- Closes a slewing gear housing from below, to keep stones off the teeth.
- Datum: the slew axis and the housing's lower edge. The housing is a drum of 133 mm radius with a nose, which reaches 180 mm from the axis. The nose is 120 mm wide at its end and 156 mm where it meets the drum.
- Eight M8 threaded posts end at that edge, evenly spaced at 114 mm radius, the first 22.5 degrees from the line across the nose.
- A rotor passes through the middle; its bolts and washers sweep a radius of 89 mm.
- The pinion's end washer, 34 mm across, turns 126 mm from the axis, in the middle of the nose.
- The rotor's flange, 180 mm across, and the pinion's hub, 40 mm across, turn 1 mm above the edge.
- A beam 374 mm long turns 30 mm below the edge. The cover must come off with it in place.
- No load but splashed mud and the odd stone.
- 400 housings a year.

A one-piece cover could not pass the 374 mm beam, so it is split along the line through slew axis and pinion. Each half slides off sideways. The housing is symmetrical about that line, so one cut shape, turned over, serves both sides. Each half is cut back 0.5 mm, which leaves a 1 mm gap between them.

It carries no load, so 3 mm mild steel is enough: laser-cut, painted and kept flat. Its outline follows the housing. The central opening is 184 mm across, which leaves 3 mm round the rotor's washers, and a 44 mm opening clears the pinion's end washer by 5 mm.

Four 9 mm holes take the M8 bolts. The open gaps keep out stones but not fine grit.

CAD program (FreeCAD, mm):

```python
"""Gear cover. One of two like halves, which come off sideways with the beam in place.
Origin on the slew axis, at the cover's underside: the housing's lower edge is at z = 3. The nose points to -y."""

import math
import FreeCAD as App
import Part
from FreeCAD import Vector


def polar(r, angle, about=(0, 0)):
    return about[0] + r * math.cos(math.radians(angle)), about[1] + r * math.sin(math.radians(angle))


DRUM_R = 133
SKIRT_T = 4
SKIRT_BEND_R = 4
NOSE_Y, NOSE_HALF, NOSE_ROOT_ANGLE = -180, 60, 36
COVER_T, COVER_HOLE_D, COVER_PINION_HOLE_D, COVER_GAP = 3, 184, 44, 1  # underside
POSTS = 8
POST_R = 114
NOSE_ROOT = polar(DRUM_R, NOSE_ROOT_ANGLE - 90)
MODULE = 4
RING_TEETH = 49
PINION_TEETH = 14
CENTRES = MODULE * (RING_TEETH + PINION_TEETH) / 2
CLEAR = {5: 5.5, 6: 6.6, 8: 9, 10: 11, 12: 13.5}


def housing_outline():
    """Face of the gear housing from above: the drum, and the nose under the motor."""
    root_left = Vector(-NOSE_ROOT[0], NOSE_ROOT[1], 0)
    root_right = Vector(NOSE_ROOT[0], NOSE_ROOT[1], 0)
    nose = Part.makePolygon([root_left, Vector(-NOSE_HALF, NOSE_Y, 0), Vector(NOSE_HALF, NOSE_Y, 0), root_right])
    drum = Part.Arc(root_right, Vector(0, DRUM_R, 0), root_left).toShape()
    return Part.Face(Part.Wire(nose.Edges + [drum]))


def circle_of(count, r, start=0):
    return [polar(r, start + 360 * k / count) for k in range(count)]


def hole(r, x=0, y=0):
    # seam turned to -x, away from the half that is kept
    drill = Part.makeCylinder(r, COVER_T + 2, Vector(x, y, -1))
    return drill.rotated(Vector(x, y, 0), Vector(0, 0, 1), 180)


POST_PLACES = circle_of(POSTS, POST_R, 180 / POSTS)

cover = housing_outline().extrude(Vector(0, 0, COVER_T))
nose_corners = [e for e in cover.Edges
                if e.BoundBox.ZLength > COVER_T / 2 and abs(e.CenterOfMass.y - NOSE_Y) < 0.01]
cover = cover.makeFillet(SKIRT_BEND_R + SKIRT_T, nose_corners)

holes = [hole(COVER_HOLE_D / 2), hole(COVER_PINION_HOLE_D / 2, 0, -CENTRES)]
holes += [hole(CLEAR[8] / 2, x, y) for x, y in POST_PLACES]
cover = cover.cut(holes)

other_half = Part.makeBox(2 * DRUM_R, 4 * DRUM_R, COVER_T + 2,
                          Vector(COVER_GAP / 2 - 2 * DRUM_R, 2 * NOSE_Y, -1))
cover = cover.cut(other_half)

result = cover
Part.show(result)
```
